A 15 mm bundle of robot cables crosses the heads of eight M6 screws inside a shoulder hub and rubs there as the joint turns, so the heads need covering. They stand on a flat web, on a Ø30 circle, each 10 mm across and 6 mm tall, at the bottom of a Ø44 recess 3.5 mm deep; the cables pass about 8 mm above the web, and the way in is a Ø54 bore. The cover must come out again for service, and the yearly need is 300.

Cables slide on this part, so it is acetal, turned from rod: a cap with a roof of 1.5 mm and a side wall of 1.65 mm.

Inside it is Ø41 and 6.2 mm high, and about Ø40.7 once it is squeezed into the recess. The heads reach out to Ø40 and up to 6 mm, so it clears them by 0.35 mm at the side and 0.2 mm above. Its total height of 7.7 mm fits under the cables.

Outside it is Ø44.3, 0.3 mm larger than the Ø44 recess, and holds by that press fit alone, with no screw to work loose among the cables. A press of 0.06 mm would be too little: at this diameter acetal shrinks about 0.004 mm per °C more than the aluminium hub, so 16 °C of cooling would free the cap, and creep or a recess bored 0.06 mm large would do the same. Of the 0.3 mm, a recess that large leaves 0.24 mm; if creep then halves the grip to 0.12 mm, 20 °C of cooling takes 0.08 mm of it and the cap still holds.

A Ø14 hole in the roof lets a hook pull it out. The heads start at 10 mm radius, so the hole doesn't expose them. The top's outer edge has a 1.2 mm chamfer and the hole's a 0.8 mm one, because the cables pass over both.

The part in FreeCAD (millimetres):

```python
"""Hub guard."""

import FreeCAD as App
import Part
from FreeCAD import Vector

GUARD_TIGHT = 0.3  # interference of the acetal cap; cooling, creep and a large recess each take a share
LEAD = 0.5  # lead-in chamfer round the foot
GUARD_D, GUARD_WALL, GUARD_H = 44, 1.5, 7.7  # cap over the J2 output screws, on which the loom lies


def turned(profile):
    """Revolves the profile (diameter, z) about z. It runs up the outside and down the inside; outer corners are broken 0.3, or by a third number."""
    points = []
    for a, b, c in zip(profile[-1:] + profile[:-1], profile, profile[1:] + profile[:1]):
        before, here, after = (Vector(p[0] / 2, 0, p[1]) for p in (a, b, c))
        into, onward = (here - before).normalize(), (after - here).normalize()
        edge = b[2] if len(b) > 2 else 0.3
        if into.cross(onward).y < -0.9:
            points += [here - into * edge, here + onward * edge]
        else:
            points.append(here)
    section = Part.Face(Part.makePolygon(points + points[:1]))
    return section.revolve(Vector(0, 0, 0), Vector(0, 0, 1), 360)


def make_hub_guard():
    """Pressed into the upper arm's web, over the heads of the J2 output screws; it is hooked out by its hole"""
    inside, roof = GUARD_D - 2 * GUARD_WALL, GUARD_H - GUARD_WALL
    outside = GUARD_D + GUARD_TIGHT
    return turned([
        (inside, 0),
        (outside, 0, LEAD),
        (outside, GUARD_H, 1.2),
        (14, GUARD_H, 0.8),
        (14, roof),
        (inside, roof),
    ])


result = make_hub_guard()
Part.show(result)
```
